Two long beams join the end frames of a wine press and are bolted between the legs. This part ends a beam and meets the leg. Sizes count from the beam's centre, in mm.

- Beam: rectangular tube of stainless 304, 80 wide, 200 high, 6 wall.
- Leg: a flat face from 32 inward to 75 outward, then a rounded corner that ends at 88. Behind it are six M16 threads: 60 outward at heights ±61 and ±126, and 7 inward at heights ±126.
- Sensor leads run through the beam into the leg, by a 36 hole 8 outward at mid-height.
- A guard's end plate lies on the same face from 148 upward.
- Load at a beam's end: about 4 kN down and 2 kN·m of bending, with a full juice pan on the beams.
- Wet floor, daily hosing, caustic.
- 80 a year, four to a press.

No spanner reaches inside a closed tube, so all six bolts sit outside it and the plate has to reach them. The leg leaves no room for bolts on the beam's inner side. The plate is therefore off-centre: 48 mm inward and 78 mm outward, 126 mm in all. At 292 mm high it stays 2 mm below the guard's end plate.

Bending presses the tube's lower edge toward the leg and pulls on the upper two bolts, 226 mm higher, with 2,000 / 0.226 = 8.8 kN. The pull is centred on the beam, so the bolt 7 mm inward can take 60 / 67 of it, or 7.9 kN. It sits 26 mm above the tube. Over half the plate's width, 12 mm of thickness bends to 7,900 × 26 / (63 × 12² / 6) = 136 MPa, below the yield of 304 at about 210 MPa.

The plate is laser cut from stainless 304 and welded to the tube. Holes of 17.5 mm give the M16 bolts some play for the errors of welded frames. A flat plate can be turned over, so one shape fits all four corners.

The model, in FreeCAD:

```python
"""Beam plate. y counts outward from the middle of the press; the beam's centre lies at y = 912, z = 0."""

import FreeCAD as App
import Part
from FreeCAD import Vector

DUCT_Y = 920
DUCT_D = 36
BEAM_Y = 912
BEAM_PLATE_T = 12
BEAM_PLATE_H = 292
BEAM_BOLTS = [(972, z) for z in (-126, -61, 61, 126)] + [(905, z) for z in (-126, 126)]
X = Vector(1, 0, 0)


def pierce(shape, places, d, reach=30):
    """A hole through whatever lies within reach of each place."""
    return shape.cut([Part.makeCylinder(d / 2, 2 * reach, place - X * reach, X) for place in places])


part = Part.makeBox(BEAM_PLATE_T, 126, BEAM_PLATE_H, Vector(-BEAM_PLATE_T / 2, BEAM_Y + 15 - 126 / 2, -BEAM_PLATE_H / 2))
part = part.makeFillet(6, [e for e in part.Edges if abs(e.Length - BEAM_PLATE_T) < 1e-6])
part = pierce(part, [Vector(0, *p) for p in BEAM_BOLTS], 17.5)
part = pierce(part, [Vector(0, DUCT_Y, 0)], DUCT_D)

result = part
Part.show(result)
```
